Needed: the case behind a robot's upright touch display. Datum is the display's centre, seen from the front.

The display is 415 x 722 x 25 mm and weighs 5.2 kg, with M4 points at 260 x 420. Its M6 points, 200 x 200 round a point 52 mm higher, meet four posts on the robot's frame. Plugs enter at that same point, through 100 x 44 mm.

A light rim, 466 x 786 mm, closes the front, 32 mm ahead of the posts. It has M3 threads 224 mm to each side, at 0 and 300 up and down, and 384 mm above and below, at 0 and 125 to each side.

Two speakers of 40 x 100 mm sit 175 mm to each side, 200 up. Two camera brackets stand on top, M4, 156 and 174 mm to each side, 9 mm ahead of the back.

The display gives off 45 W. Indoors, 300 a year.

It hangs high on a robot that can be pushed over, so it should be light. I make it a tray of 2 mm aluminium, laser cut and folded, 432 x 752 mm and 32 deep. That leaves 6 mm or more round the display and needs no tool.

Lips 14 mm wide turn outward along the front and carry the rim on twelve 3.4 mm holes, so its screws go in from behind, out of sight. Walls and lips stop 6 mm short of each corner, so they can be folded without meeting, and no corner is welded.

The display's M6 points are screwed through the back to the frame's posts. The sheet is only clamped between them and does not carry the display by bending. Two rows of fourteen 40 x 4 mm slots near top and bottom let air rise through the case. Ten slots open behind each speaker. In the top wall, four 5.4 mm holes take clinch nuts for the camera brackets.

CAD program (FreeCAD, mm):

```python
"""Screen housing. The origin is on the outside of its back, behind the display's centre; y points up and z to the viewer."""

import math

import FreeCAD as App
import Part
from FreeCAD import Vector

VESA = 200
VESA_Z = 900
WINDOW_R = 10
SCREEN_Y = -205
SCREEN_Z = 848
RIM_T = 10
BEZEL_T = 2
HOUSING, HOUSING_DEPTH, HOUSING_T, LIP, LIP_SCREW = (432, 752), 32, 2, 14, 8
LIP_SCREWS_X = (-125, 0, 125)
LIP_SCREWS_Y = (-300, 0, 300)
DISPLAY_HOLES = (260, 420)
SOCKET_WINDOW = (100, 44)
SPEAKER, SPEAKER_AT = (40, 100, 13), (175, 200)
CORNER_X = 165
TILT_Y = -182
CORNER_SCREWS = (9, 12)
CLEAR = {3: 3.4, 4: 4.5, 5: 5.5, 6: 6.6, 8: 9}
CLINCH = {3: (4.2, 6.3, 1.5), 4: (5.4, 7.9, 2), 6: (8.7, 11, 4)}  # hole, body, height
SCREEN_BACK = SCREEN_Y + BEZEL_T + RIM_T + HOUSING_DEPTH
UP = Vector(0, 0, 1)


def grid(w, h, x=0, y=0, z=0):
    """The corners of a rectangle, or the ends of a line if one size is 0."""
    return [Vector(x + i * w / 2, y + j * h / 2, z) for i in ((-1, 1) if w else (0,)) for j in ((-1, 1) if h else (0,))]


def holes(places, d, depth, way=UP):
    """Cylinders that start at the places and go down against the way."""
    return [Part.makeCylinder(d / 2, depth, place - way * depth, way) for place in places]


def outline(corners):
    """A face from square corners (point, radius)."""
    ends, arcs = [], []
    for i, (point, r) in enumerate(corners):
        u = (corners[i - 1][0] - point).normalize()
        v = (corners[(i + 1) % len(corners)][0] - point).normalize()
        start, end = point + u * r, point + v * r
        ends.append((start, end))
        middle = point + (u + v) * (r * (1 - math.sqrt(0.5)))
        arcs.append(Part.Arc(start, middle, end).toShape() if r else None)
    edges = []
    for i, arc in enumerate(arcs):
        edges.append(Part.makeLine(ends[i - 1][1], ends[i][0]))
        if arc:
            edges.append(arc)
    return Part.Face(Part.Wire(edges))


def folded(points, t):
    """The section of a sheet t thick that lies left of the line, folded square with an inside radius of t."""
    points = [Vector(x, y, 0) for x, y in points]
    ways = [(b - a).normalize() for a, b in zip(points, points[1:])]
    near, far = [], []
    for point, before, after in zip(points, [ways[0], *ways], [*ways, ways[-1]]):
        turn = round(before.cross(after).z)
        other = point + UP.cross(before + after if turn else before) * t
        near.append((point, {1: 2 * t, 0: 0, -1: t}[turn]))
        far.append((other, {1: t, 0: 0, -1: 2 * t}[turn]))
    return outline(near + far[::-1])


def slot(at, length, width, depth, turn=0):
    """A slot of that overall length, along x before the turn."""
    r, x = width / 2, (length - width) / 2
    wire = Part.Wire([
        Part.makeLine(Vector(-x, -r, 0), Vector(x, -r, 0)),
        Part.Arc(Vector(x, -r, 0), Vector(x + r, 0, 0), Vector(x, r, 0)).toShape(),
        Part.makeLine(Vector(x, r, 0), Vector(-x, r, 0)),
        Part.Arc(Vector(-x, r, 0), Vector(-x - r, 0, 0), Vector(-x, -r, 0)).toShape(),
    ])
    body = Part.Face(wire).extrude(Vector(0, 0, depth))
    body.rotate(Vector(0, 0, 0), UP, turn)
    body.translate(at)
    return body


LIP_FIXINGS = ([Vector(x, hand * (HOUSING[1] / 2 + LIP_SCREW), HOUSING_DEPTH) for hand in (-1, 1) for x in LIP_SCREWS_X]
               + [Vector(hand * (HOUSING[0] / 2 + LIP_SCREW), y, HOUSING_DEPTH) for hand in (-1, 1) for y in LIP_SCREWS_Y])
SOCKET_PLACE, SPEAKERS = Vector(0, VESA_Z - SCREEN_Z, 0), grid(2 * SPEAKER_AT[0], 0, y=SPEAKER_AT[1])
CORNER_FIXINGS = [place for x in (-CORNER_X, CORNER_X)
                  for place in grid(2 * CORNER_SCREWS[0], 0, x=x, y=HOUSING[1] / 2, z=SCREEN_BACK - TILT_Y - CORNER_SCREWS[1])]

t = HOUSING_T
POSTS = grid(VESA, VESA, y=VESA_Z - SCREEN_Z, z=t)

sheets = []
for turn, (across, length) in ((0, HOUSING), (90, HOUSING[::-1])):
    wall, lip = across / 2, across / 2 + LIP
    section = folded([(-lip, HOUSING_DEPTH - t), (-wall, HOUSING_DEPTH - t), (-wall, 0), (wall, 0), (wall, HOUSING_DEPTH - t), (lip, HOUSING_DEPTH - t)], t)
    section.rotate(Vector(0, 0, 0), Vector(1, 0, 0), 90)
    section.translate(Vector(0, length / 2 - 3 * t, 0))
    sheet = section.extrude(Vector(0, -(length - 6 * t), 0))
    sheet.rotate(Vector(0, 0, 0), UP, turn)
    sheets.append(sheet)
tray = sheets[0].fuse(sheets[1]).removeSplitter()

cuts = holes(LIP_FIXINGS, CLEAR[3], t)
cuts += holes(POSTS, CLEAR[6], t)
cuts += holes(grid(*DISPLAY_HOLES, z=t), CLEAR[4], t)
cuts += holes(CORNER_FIXINGS, CLINCH[4][0], t, Vector(0, 1, 0))

# vents, sound openings and the window for the plugs
w, h = SOCKET_WINDOW
window = outline([(SOCKET_PLACE + Vector(i * w / 2, j * h / 2, 0), WINDOW_R) for i, j in ((-1, -1), (1, -1), (1, 1), (-1, 1))])
cuts.append(window.extrude(Vector(0, 0, t)))
for place in SPEAKERS:
    for i in range(10):
        cuts.append(slot(place + Vector(0, (i - 4.5) * 8, 0), SPEAKER[0] - 12, 4, t))
for place in grid(0, 600):
    for i in range(14):
        cuts.append(slot(place + Vector((i - 6.5) * 16, 0, 0), 40, 4, t, turn=90))

result = tray.cut(cuts)
Part.show(result)
```
